The bumper at each end of a deep-sea sled has horizontal rings of 40 mm solid aluminium rod, and this upright ties the middle ring to the top one. The two rings' axes are 248 mm apart in height, and where the post stands both curve at a radius of 384 mm; it is welded to each. A collision at towing speed can put 5 kN on the middle of the post from ahead. It works in sea water down to 4,900 m, where the pressure is 50 MPa, and four are needed a year.

Depth rules out a sealed light tube: one of 40 × 3 mm would see 50 × 20 / 3 = 333 MPa of hoop stress, more than 6061-T6 yields at. Drilled to flood, it would escape that, and it would stand the collision too: 5,000 × 248 / 4 / 3,003 = 103 MPa at mid-length, where the metal keeps its full 240 or so, and at most half of that beside the welds, where about 105 is left. But it would save only some 0.5 kg a post, and hold salt water in a bore that can't be painted after welding and is hard to rinse. The post is therefore solid rod of 40 mm, the same alloy as the rings.

As a simply supported beam it reaches 5,000 × 248 / 4 / 6,283 = 49 MPa, against about 105 for the softened metal beside a weld. A 25 mm rod would reach 202 MPa at mid-length and up to half of that beside the welds, with little in hand at either place.

Each end is coped to sit on a ring, and its two ears run past the ring's near side to 10 mm short of its axis, which gives a long weld. The cope's radius is 20.25 mm, 0.25 mm more than the rod's, since the ring curves slightly under the post. The blank is sawn 228 mm long.

The part in CadQuery (millimetres):

```python
"""Long guard post. It lies along x, with the middle ring's axis at x = 0 and the top ring's at x = 248."""

import cadquery as cq

ROD = 40
COPE_R = 20.25
EAR = 10
GUARD_ZS = (140, 232, 480)

pitch = GUARD_ZS[2] - GUARD_ZS[1]

copes = (
    cq.Workplane("XY")
    .pushPoints([(0, 0), (pitch, 0)])
    .circle(COPE_R)
    .extrude(2 * ROD, both=True)
)

result = (
    cq.Workplane("YZ")
    .workplane(offset=EAR)
    .circle(ROD / 2)
    .extrude(pitch - 2 * EAR)
    .cut(copes)
)
```
